Each hollow leg of a pneumatic optical table is the air reservoir of one spring, and this part gives the leg a port for a bought needle throttle with a G1/4 stud 7 mm long and a 16 mm hexagon. It sits in a 20 mm radial hole through the leg's 5 mm wall, a mild steel tube 180 mm across, 64 mm below the tube's top end, and must join it airtight. At the 6 bar limit the air pushes it outward with 0.6 x 314 = 190 N, and the 6 mm hose tugs at it now and then; the air is dry, the room is at 10 to 40 °C, and 1,200 are needed a year.

The leg's 5 mm wall would hold only 5 / 1.337 = 3.7 turns of G1/4, while the throttle's stud has 5.2. The boss therefore stands 12 mm out from the wall. It is turned from S235, which welds readily to the leg.

A 19.5 mm spigot, 5 mm long, centres it in the 20 mm hole. The 24 mm body has a flat underside, so on the round tube a gap opens to 90 - √(90² - 12²) = 0.8 mm at its sides, which the weld bridges. The outer face keeps a 23 mm flat inside its chamfer, enough for the hexagon's 18.5 mm corners.

The threaded bore runs right through, so air reaches the leg. It leaves 3.2 mm of wall in the spigot and 5.4 mm in the body. The thread is cut after welding, because the heat would pull a finished one out of round.

The model, in CadQuery:

```python
"""Port boss."""

import cadquery as cq

LEG_WALL = 5
PORT_D = 24
PORT_H = 12
PORT_PILOT_D = 19.5
G14 = 13.16

result = (
    cq.Workplane("XY")
    .circle(PORT_D / 2)
    .extrude(PORT_H)
    .faces(">Z")
    .edges()
    .chamfer(0.5)
    .union(cq.Workplane("XY").circle(PORT_PILOT_D / 2).extrude(-LEG_WALL))
    .cut(
        cq.Workplane("XY", origin=(0, 0, -LEG_WALL))
        .circle(G14 / 2)
        .extrude(LEG_WALL + PORT_H)
    )
)
```
